In a pellet gun this slider carries the air nozzle: at each turn of a gear it draws back to let a 6 mm pellet drop in, then pushes the pellet into a 5.7 mm rubber lip and seals there. It is moved by a 3.6 mm crank pin on a 4 mm radius, whose centre lies 13 mm below the bore and 31.6 mm behind the air tube's shoulder, and whose 2 mm axle crosses the slider's path. The pin stands 7.6 to 9.6 mm to the left of the bore. The slider runs on a fixed air tube 4.04 mm across, and between rails 18.5 mm apart beside the bore. Counted from the air tube's shoulder, the tube ends at 10.7 mm, the feed hole reaches from 12.5 to 18.9 mm and the lip starts at 19 mm. It makes 2.6 strokes a second, the shot pushes it back with about 2 N when the crank is about 10° past straight forward, and 50,000 are needed a year.

The crank's throw is 2 × 4 = 8 mm, and the nozzle's length follows from that. The slider's own stroke is a little shorter. At each end the pin stands where the two slots cross, and pushes on a corner rounded to 0.4 mm, whose centre lies 2.3 mm along and 1.7 mm up or down from the crossing. With 4 + 1.8 + 0.4 = 6.2 mm from the crank's centre to the corner's, the stroke is 2 × (√(6.2² − 1.7²) − 2.3) = 7.3 mm. Drawn back, the nozzle's tip is at 12.4 mm, only 0.1 mm clear of the feed hole. Pushed forward, it reaches 19.8 mm, about 0.8 mm into the lip. There the 6 mm nozzle stretches the 5.7 mm rubber and seals. Its rear end still overlaps the air tube by 2.7 mm.

With the crank straight forward the pin stands between two corners, and the slider could slip back 0.6 mm, to where its tapered tip no longer fills the lip. The shot comes about 10° later. The pin then stands 3.94 mm ahead of the crank's centre and 0.69 mm above it, and the upper corner stops the slider at 3.94 + √(2.2² − (1.7 − 0.69)²) − 2.3 = 3.6 mm. That is less than 0.1 mm short of its foremost place, so the seal holds.

An upright slot 3.8 mm wide takes the crank pin and turns its circle into a straight stroke. A second, level slot only clears the axle. Both lie in a 2 mm plate beside the bore, which runs between the rails with 0.08 mm of play at each. A short upright joins plate and nozzle.

All of it slides dry on plastic, so it is acetal, moulded in one piece. The nozzle's bore is 4.2 mm over the air tube and narrows to 3.4 mm at the tip. A slide in the mould forms it.

CAD program (build123d, mm):

```python
"""Tappet, placed as with the crank right back. x runs forward along the bore, y is up and z points to the right; the air tube's shoulder lies at x = 12.6.
The crank pin works in the upright slot; the level one only clears the gear's axle."""

from build123d import *

PIN_D = 2.0
TRUNNION = (-19, -13)
CRANK_R = 4
CRANK_D = 3.6
TAPPET_Z, TAPPET_T, NOZZLE, STUB_END = -7.7, 2, (12.9, 24.7), 23.3
YOKE_HALF = 3.5
YOKE_FOOT = -20.3
TAPPET_TOP = -2
CUT = Mode.SUBTRACT


def oblong(x0, x1, y0, y1, r=0):
    with BuildSketch() as sketch:
        with Locations(((x0 + x1) / 2, (y0 + y1) / 2)):
            if r:
                RectangleRounded(abs(x1 - x0), abs(y1 - y0), r)
            else:
                Rectangle(abs(x1 - x0), abs(y1 - y0))
    return sketch.sketch


def polygon(points, r=0):
    with BuildSketch() as sketch:
        Polygon(*points, align=None)
        if r:
            fillet(sketch.vertices(), r)
    return sketch.sketch


def turned(points, r=0, arc=360):
    """(radius, z) points revolved about z."""
    return Solid.revolve(Plane.XZ * polygon(points, r).face(), arc, Axis.Z)


def stack(rows, r=0):
    """Flat-sided loft through rectangles (z, x0, x1, y0, y1)."""
    return Solid.make_loft([Pos(0, 0, z) * oblong(*size, r).wire() for z, *size in rows], ruled=True)


def along_bore(points, y=0.0):
    """(radius, x) points revolved about a line parallel to the bore."""
    return Pos(0, y, 0) * Rot(0, 90, 0) * turned(points)


def nozzle_bore():
    return along_bore([(0, -60), (2.1, -60), (2.1, STUB_END + 0.4), (1.7, STUB_END + 0.8), (1.7, NOZZLE[1]), (0, NOZZLE[1])])


(x, y), (rear, tip) = (TRUNNION[0] - CRANK_R, TRUNNION[1]), NOZZLE
with BuildPart() as tappet:
    with BuildSketch(Plane.XY.offset(TAPPET_Z)):
        Polygon((x - YOKE_HALF, y + 4), (x + YOKE_HALF, y + 2.7), (x + 7, -7.6), (10, -7.6), (rear + 1.7, -3.1), (rear + 1.7, 3.1), (10, 3.1), (5, TAPPET_TOP), (x - 1, TAPPET_TOP), align=None)
        add(oblong(x - YOKE_HALF, x + YOKE_HALF, YOKE_FOOT, y + 5, 1))
        with Locations((x, y)):
            SlotCenterToCenter(2 * CRANK_R, 5.4)
            SlotCenterToCenter(2 * CRANK_R, CRANK_D + 0.2, rotation=90, mode=CUT)
            SlotCenterToCenter(2 * CRANK_R, PIN_D + 0.6, mode=CUT)
        fillet(vertices().sort_by_distance((x, y, 0))[:4], 0.4)
    extrude(amount=-TAPPET_T)
    add(stack([(TAPPET_Z, rear - 0.1, rear + 1.7, -3.1, 3.1), (0, rear, rear + 1.8, -3, 3)]))
    add(along_bore([(0, rear), (3, rear), (3, tip - 0.8), (2.7, tip), (0, tip)]))
    add(nozzle_bore(), mode=CUT)

result = tappet.part
```
